- Purpose: give a round cup a flat, keyed mounting on a servo's cross-shaped horn.
- Datum: servo axis, at the rear face of the horn's arms; z points to the cup.
- Horn: arms 1.6 mm thick. The two long arms taper from 7 mm wide at the centre to 3.8 mm round ends centred at 15.5 mm; the two short arms are 3.8 mm wide, with round ends centred at 6.6 mm. A 7 mm hub lies behind them.
- Horn screw: 3.8 mm head on the axis, fitted from the cup side after this piece is on the horn.
- Cup: 30 mm outside, lying along the long arms. Two keys, 6 mm long × 2.4 mm wide × 1.2 mm high, sit 10 mm either side of the axis. They must not touch the horn.
- Torque: up to 170 N mm at stall.
- Dry indoor use; one a year.

The plate follows the horn's outline, so the arms drive it directly. At stall each long arm pushes with about 170 / 31 = 5.5 N near its end, against a pocket wall about 1.65 mm thick. The pocket is 1.6 mm deep, as the arms are, with 0.15 mm all round for glue.

At 3 mm thick the plate keeps 1.4 mm in front of the horn. The 1.2 mm keys therefore stop 0.2 mm short of it. Their slots are 6.3 × 2.7 mm and go right through. A 4.8 mm hole on the axis passes the screw head and driver.

It is printed solid in PETG with the glue face on the bed, which makes that face flat and leaves the pocket open upward without support. A 0.3 mm chamfer leads the horn in, and 1.5 mm rounds ease the inner corners of the cross.

The model, in OpenSCAD:

```openscad
// Horn plate. A cross-shaped shoe on the horn, which gives the cup a flat face to be keyed and glued to; the pocket opens at z = 0.

$fn = 96;

GLUE_PLAY = 0.3;
HUB_D = 7;
ARM_T = 1.6;
// arms to the centres of their round ends
LONG_ARM = 15.5;
SHORT_ARM = 6.6;
ARM_TIP = 3.8;
HORN_RECESS_D = 4.8;
PLATE_T = 3;
PLATE_RIM = 1.8;
PLATE_BLEND = 1.5;
POCKET_LEAD_IN = 0.3;
KEY_PITCH = 20;
KEY_L = 6;
KEY_W = 2.4;
eps = 0.01;

module long_arms(grow) {
    root = HUB_D / 2 + grow;
    tip = ARM_TIP / 2 + grow;
    polygon([[LONG_ARM, -tip], [LONG_ARM, tip], [0, root],
             [-LONG_ARM, tip], [-LONG_ARM, -tip], [0, -root]]);
}

module long_arm_end(side, grow) {
    translate([side * LONG_ARM, 0])
        circle(ARM_TIP / 2 + grow);
}

module short_arms(grow) {
    hull()
        for (side = [-1, 1])
            translate([0, side * SHORT_ARM])
                circle(ARM_TIP / 2 + grow);
}

// Outline of the SG90 cross horn, grown all round.
module cross(grow = 0) {
    long_arms(grow);
    for (side = [-1, 1])
        long_arm_end(side, grow);
    short_arms(grow);
}

// Flares a convex outline towards z = 0.
module lead_in() {
    hull() {
        translate([0, 0, -eps])
            linear_extrude(eps)
                offset(delta = POCKET_LEAD_IN)
                    children();
        linear_extrude(POCKET_LEAD_IN)
            children();
    }
}

module horn_pocket(grow) {
    translate([0, 0, -eps])
        linear_extrude(ARM_T + eps)
            cross(grow);
    lead_in() long_arms(grow);
    for (side = [-1, 1])
        lead_in() long_arm_end(side, grow);
    lead_in() short_arms(grow);
}

difference() {
    linear_extrude(PLATE_T)
        offset(r = -PLATE_BLEND)
            offset(delta = PLATE_BLEND)
                cross(PLATE_RIM);

    horn_pocket(GLUE_PLAY / 2); // fits the SG90 cross horn

    // way in for the horn screw and its driver
    translate([0, 0, -eps])
        cylinder(d = HORN_RECESS_D, h = PLATE_T + 2 * eps);

    // slots for the cup's keys
    for (side = [-1, 1])
        translate([side * KEY_PITCH / 2, 0, PLATE_T / 2])
            cube([KEY_L + GLUE_PLAY, KEY_W + GLUE_PLAY, PLATE_T + 2 * eps], center = true);
}
```
